- Holds a toy robot's knee where a child leaves it. Target slip torque is about 50 mN·m over 25° each way.
- Datum: axis of the knee's pivot.
- Inside: a fixed metal pivot, 4.8 mm across, with a flat 2 mm from the axis.
- Outside: the thigh's acetal eye, 7 mm in bore and 6.9 mm long, which turns.
- Ends: cheeks 7.2 mm apart.
- All slip must take place at the eye, so that the feel stays even.
- Pushed on along the axis at assembly; 400,000 a year.

There is only 1.1 mm between pivot and eye. Rubber hardly compresses, so a full sleeve squeezed into that gap would have nowhere to go, and its torque would jump with every hundredth of tolerance.

I make the sleeve 6.6 mm across, clear of the eye by 0.2 mm, and let six rounded ribs do the work. They reach 3.7 mm from the axis, 0.2 mm into the eye, and bulge into the spaces between them.

The bore copies the pivot's flat, so the bush can't turn on the pivot and slips only at the eye. It is 6.4 mm long, which keeps it off the cheeks. The ribs taper at one end to lead into the eye. TPU moulds on a simple core pin.

The model, in CadQuery:

```python
"""Knee bush. A soft sleeve on the boot's pivot. The thigh's eye squeezes its ribs, which bulge into the room between them."""

import math
import cadquery as cq

PIVOT_D = 4.8
PIVOT_FLAT = 2
KNEE_EYE_D = 7
BUSH_D, BUSH_L, BUSH_RIBS, BUSH_RIB_D, BUSH_SQUEEZE = 6.6, 6.4, 6, 1.2, 0.2  # only its ribs touch the eye: the knee slips at about 50 mN m


def tan(degrees):
    return math.tan(math.radians(degrees))


def keyed(z, grow, length):
    """The bush's bore, from its narrow end: round, with a flat toward +X."""
    radius, flat, flare = PIVOT_D / 2 + grow, PIVOT_FLAT + grow, length * tan(0.5)
    bore = cq.Workplane(obj=cq.Solid.makeCone(radius + flare, radius, length, cq.Vector(0, 0, z - length)))
    side = 2 * PIVOT_D
    key = (
        cq.Workplane("XY", origin=(0, 0, z - length))
        .moveTo(flat + flare - side / 2, 0)
        .rect(side, side)
        .workplane(offset=length)
        .moveTo(flat - side / 2, 0)
        .rect(side, side)
        .loft(ruled=True)
    )
    return bore.intersect(key)


def bush_skin():
    end, rib = BUSH_L / 2, BUSH_RIB_D / 2
    ring = KNEE_EYE_D / 2 + BUSH_SQUEEZE - rib
    radius = BUSH_D / 2 + 0.03
    sleeve = cq.Workplane(obj=cq.Solid.makeCone(radius, radius - BUSH_L * tan(0.55), BUSH_L, cq.Vector(0, 0, -end)))
    one_rib = (
        cq.Workplane("XZ")
        .polyline([(0, -end), (rib + 0.03, -end), (rib - 0.02, end - 0.8), (0.1, end - 0.1), (0, end - 0.1)])
        .close()
        .revolve(360, (0, 0), (0, 1))
        .rotate((0, 0, 0), (0, 0, 1), 180)
        .val()
    )
    ribs = (
        cq.Workplane("XY")
        .polarArray(ring, 180 / BUSH_RIBS, 360, BUSH_RIBS)
        .eachpoint(lambda at: one_rib.moved(at))
    )
    return sleeve.union(ribs)


def bush_room():
    return keyed(BUSH_L / 2 + 0.5, -0.03, BUSH_L + 1)


skin = bush_skin()
room = bush_room()

result = skin.cut(room)
```
